Four upright posts of 38.1 mm square tube stand on a 500 mm square, centre to centre, and carry a buoy's instruments. Design the horizontal member that ties two neighbouring posts together. It is welded to their facing sides, on the posts' centre line, at three levels on all four sides. The lowest ones also lie on the posts' foot plates, which end 125 mm from the posts' centres, and the highest ones lie under the instrument plate; they are welded to these plates too.

A technician may hang on the middle of one with 400 N. At the lowest level, a cable opening begins 17 mm inward of the centre line, and the member must not cover it. The mast is painted after welding and spends its life in salt spray, so no water may collect inside and no gas may be trapped during welding. With 12 in each mast, we need 288 a year.

Square tube suits this joint, because a plain saw cut meets the flat side of the post and can be welded all round. At the lowest and highest levels one side of the tube lies against a plate; there the weld runs along the plate on both sides of the tube instead, and across the foot plate's edge, to keep salt water out of the gap. I take 25.4 × 1.6 mm tube in 316. Its half width of 12.7 mm stays 4 mm clear of the cable opening.

The posts' facing sides are 500 − 38.1 = 461.9 mm apart, and that is the length. Taken as a simple beam, 400 N at the middle gives 400 × 462 / 4 = 46 N·m. The section has about 1,100 mm³, but only about 950 mm³ at mid-length, where the 4 mm vent hole pierces the underside, so the stress there is about 49 MPa. At the hole's edge it peaks at about three times the whole section's 42 MPa, or 130 MPa, still below the 205 MPa at which 316 yields. Thicker tube would only add weight high on the buoy.

Welding closes both ends. One 4 mm hole at mid-length, through the underside only, lets gas out during welding and water out afterwards. With no other holes, the same piece serves at every level.

The model, in OpenSCAD:

```openscad
// Mast rail, drawn upright: its length runs along Z from one end, and its underside faces -Y.

$fn = 96;

POST_AT = 250;
POST_TUBE = [38.1, 2.1, 4];  // side, wall, corner
RAIL_TUBE = [25.4, 1.6, 3];
RAIL_L = 2 * POST_AT - POST_TUBE[0];
VENT_D = 4;
eps = 0.01;

module rounded_square(side, corner) {
    offset(r = corner)
        square(side - 2 * corner, center = true);
}

module square_tube(size, length) {
    side = size[0];
    wall = size[1];
    corner = size[2];
    difference() {
        linear_extrude(height = length)
            rounded_square(side, corner);
        translate([0, 0, -eps])
            linear_extrude(height = length + 2 * eps)
                rounded_square(side - 2 * wall, corner - wall);
    }
}

module rail() {
    difference() {
        square_tube(RAIL_TUBE, RAIL_L);
        translate([0, -RAIL_TUBE[0] / 2, RAIL_L / 2])
            rotate([90, 0, 0])
                cylinder(d = VENT_D, h = 4 * RAIL_TUBE[1], center = true);
    }
}

rail();
```
